A robot arm stands on a hollow column, and this part is half of the column's shell. Two of them, welded together, make one column. Dimensions are from the column's axis.

- Below: a steel foot plate, welded on. Anchor nuts at ±260 mm both ways need 40 mm clear round them for a spanner.
- Above: a steel top plate, 436 mm square and 20 thick, welded on. The robot's M16 bolts go into it at ±167.5 mm both ways.
- Distance between the plates: 400 mm.
- Tipping moment on the column: 2.9 kN·m in work, about 6 kN·m when an axis hits its stop.
- At 2.9 kN·m the top may turn by 0.05 mrad at most.
- One half takes a welded earth stud.
- Indoor factory floor; 400 pieces a year.

Stiffness decides here, not strength. A closed square of 390 mm with 10 mm walls has a second moment of about 3.66 × 10⁸ mm⁴, so 2.9 kN·m over 400 mm turns its top by 0.015 mrad. At 6 kN·m the bending stress is only about 3 MPa.

At 390 mm the walls pass just outside the M16 bolts, with their inner faces at 185 mm, so the top plate hardly bends between bolt and wall. The plate's edge stands out 23 mm, which leaves room for the weld.

A square tube bent from one sheet would close round the press brake's punch. Each half is therefore a U, 390 wide and 195 deep, with two bends of 13 mm inner radius, and it stays open until it is welded. S235 plate cuts, bends and welds easily, and takes the earth stud.

The model, in build123d:

```python
"""Pedestal wall."""

import math
from build123d import *

PEDESTAL_H = 440
TOP = Plane.XY
PLATE_T = 20
COLUMN_W = 390
COLUMN_T = 10
COLUMN_R = 13


def outline(points):
    """A face inside the corners (u, v) or (u, v, radius)."""
    at, arcs = [Vector(p[0], p[1]) for p in points], []
    for k, p in enumerate(points):
        back, on = (at[k - 1] - at[k]).normalized(), (at[(k + 1) % len(at)] - at[k]).normalized()
        r, half = p[2] if len(p) > 2 else 0, math.radians(back.get_angle(on)) / 2
        arcs.append((at[k] + back * (r / math.tan(half)), at[k] + (back + on).normalized() * (r / math.sin(half) - r), at[k] + on * (r / math.tan(half))) if r else (at[k],))
    return joined(arcs)


def joined(arcs):
    """The face inside a chain of corners and three-point arcs."""
    edges = []
    for arc, following in zip(arcs, arcs[1:] + arcs[:1]):
        if len(arc) == 3:
            edges.append(Edge.make_three_point_arc(*arc))
        if (arc[-1] - following[0]).length > 1e-6:
            edges.append(Edge.make_line(arc[-1], following[0]))
    face = Face(Wire(edges))
    return face if face.normal_at().Z > 0 else joined([arc[::-1] for arc in arcs[::-1]])


def strip(path, t, r):
    """The section of a bent sheet: path is one of its faces, the metal lies to the left, and r is the inner radius."""
    at = [Vector(*p) for p in path]
    lefts = [Vector(0, 0, 1).cross(b - a).normalized() for a, b in zip(at, at[1:])]
    near, far = [], []
    for k, p in enumerate(at):
        a, b = lefts[max(k - 1, 0)], lefts[min(k, len(lefts) - 1)]
        q, turn = p + (a + b) * (t / (1 + a.dot(b))), a.cross(b).Z
        near.append((p.X, p.Y, 0 if abs(turn) < 1e-9 else r + t * (turn > 0)))
        far.append((q.X, q.Y, 0 if abs(turn) < 1e-9 else r + t * (turn < 0)))
    return outline(near + far[::-1])


def slab(plane, sketch, start, end, mode=Mode.ADD):
    """Extrudes one sketch, or several, between two heights on a plane."""
    faces = [plane.offset(start) * face for face in (sketch if isinstance(sketch, list) else [sketch])]
    extrude(Sketch(faces), amount=abs(end - start), dir=plane.z_dir * (end - start), mode=mode)


half = COLUMN_W / 2
with BuildPart() as wall:
    slab(TOP, strip([(-half, 0), (-half, -half), (half, -half), (half, 0)], COLUMN_T, COLUMN_R), PLATE_T, PEDESTAL_H - PLATE_T)

result = wall.part
```
